A drone's 2.4 GHz command receiver lies on top of its flat deck and needs a cover that lets radio through and keeps off dust and knocks. The datum is the middle between two 5.5 mm holes in the deck, 44 mm apart from left to right. The receiver is 44 x 26 mm and 6 mm high, with its centre 28 mm ahead of the datum and 8 mm to the left, seen from the front. Its leads go down through a rubber grommet in the deck, 13 mm across and 1.5 mm high, 28 mm ahead and 22 mm to the right. The cover is exposed to sun and propeller wash in dry weather. Thirty a year.

Metal would shield the aerial, so the cover is plastic. At this number, sintered PA12 needs no mould.

- **Outside:** 72 x 56 mm and only 9 mm high, with 6 mm corners and a small chamfer on top, so it offers the wash little to catch.
- **Cavity:** 62 x 30 mm and 7 mm high. It takes receiver and grommet side by side, with 1 mm over the receiver. The roof is 2 mm and the outer walls are 5 mm.
- **Fixing:** the rear 21 mm is solid. Two 5.5 mm holes pass through it for M5 nylon screws, which keep metal away from the aerial. The full 9 mm of height there bears the clamping, so the thin roof is not loaded.

CAD program (CadQuery, mm):

```python
"""Receiver cover. The origin is the middle of its underside, 20 mm ahead of the datum; x points right, seen from the front, y to the rear and z up."""

import cadquery as cq

CLEAR = {2: 2.2, 2.5: 2.9, 3: 3.4, 4: 4.5, 5: 5.5, 6: 6.6}  # clearance holes
COVER_SIZE = (72, 56, 9)
COVER_SCREWS = [(-22, 20), (22, 20)]


def case(length, width, height, radius=3):
    """A block with rounded corners and a chamfered top edge, standing on z = 0."""
    return (
        cq.Workplane("XY")
        .box(length, width, height, centered=(True, True, False))
        .edges("|Z")
        .fillet(radius)
        .faces(">Z")
        .edges()
        .chamfer(0.8)
    )


pocket = cq.Workplane("XY").center(0, -8).rect(62, 30).extrude(COVER_SIZE[2] - 2)

cover = (
    case(*COVER_SIZE, 6)
    .cut(pocket)
    .faces(">Z")
    .workplane(origin=(0, 0, COVER_SIZE[2]))
    .pushPoints(COVER_SCREWS)
    .hole(CLEAR[5])
)

result = cover
```
